This tool picks a 6 mm steel ball out of a slider, carries it level across an open gap and then backs it up while a sleeve of 5.99 mm bore is pressed flush over it with up to 475 N. All distances run forward from the face of its carriage when drawn back: the slider lies between 88 and 96 mm, fixed guide bores of 6.3 mm run from 78 to 106 and from 109 to 128 mm, and after a 75 mm stroke the tool's tip must stand at 161.5 mm. The carriage has a 6 mm reamed hole, 11 mm deep, with an M4 set screw from above and the drive bolt's head bearing across its rear end; the shop needs ten a year.

A plain pin does it: 5.98 mm in diameter, which fits the carriage's hole and leaves 0.16 mm all round in the guide bores. It stands 86.5 mm out of the carriage, so drawn back it is 1.5 mm clear of the slider. The other 11 mm fill the hole, and the drive bolt pushes on the pin's end, so the set screw carries no pressing force.

Nothing supports the ball over the gap, so a 3 x 3 mm magnet sits in a 3.1 mm bore in the nose, sunk 0.7 mm. The ball rests on the bore's rim and stays 0.27 mm off the magnet. The nose has a 0.8 mm chamfer to enter the sleeve's bore as the ball comes flush.

Even as a free column the pin buckles only at about 4,270 N (π² x 206,000 x 62.8 / (4 x 86.5²)). It is O1, turned, hardened and ground all along.

The model, in build123d:

```python
"""Ram pin. The magnet in its nose picks a ball out of the shuttle and carries it across the drop hole; the nose is the press's anvil."""

from math import radians, tan
from build123d import *

DRILL_POINT = 118
CARRIAGE_WALL = 11
TOOL_D = 6
TOOL_PLAY = 0.02
RAM_FACE = -112
PIN_TIP = -25.5
PIN_NOSE = 0.8
PICK_MAGNET, PICK_BORE, PICK_SINK = 3, 3.1, 0.7  # the ball sits on the bore's rim, clear of the magnet
Z = Vector(0, 0, 1)
DOWN = (Align.CENTER, Align.CENTER, Align.MAX)


def facing(point, way):
    """A place at point, with its z along way."""
    return Location(Plane(origin=point, z_dir=way))


def drilled(d, depth, points, out=Z, point=False):
    """Holes into a face that looks along out; a blind one ends in the drill's point."""
    with Locations(*[facing(p, out) for p in points]):
        Cylinder(d / 2, depth, align=DOWN, mode=Mode.SUBTRACT)
        if point:
            with Locations((0, 0, -depth)):
                Cone(0, d / 2, d / 2 / tan(radians(DRILL_POINT / 2)), align=DOWN, mode=Mode.SUBTRACT)


SHANK_L, TOOL_EDGE = CARRIAGE_WALL, 0.4
PIN_L = PIN_TIP - RAM_FACE


def turned(profile):
    with BuildPart() as tool:
        with BuildSketch(Plane.XZ):
            Polygon(*profile, (0, profile[-1][1]), (0, profile[0][1]), align=None)
        revolve(axis=Axis.Z)
    return tool.part


r, c = (TOOL_D - TOOL_PLAY) / 2, TOOL_EDGE
with BuildPart() as pin:
    add(turned([(r - c, -SHANK_L), (r, c - SHANK_L), (r, PIN_L - PIN_NOSE), (r - PIN_NOSE, PIN_L)]))
    drilled(PICK_BORE, PICK_SINK + PICK_MAGNET, [(0, 0, PIN_L)], point=True)

result = pin.part
```
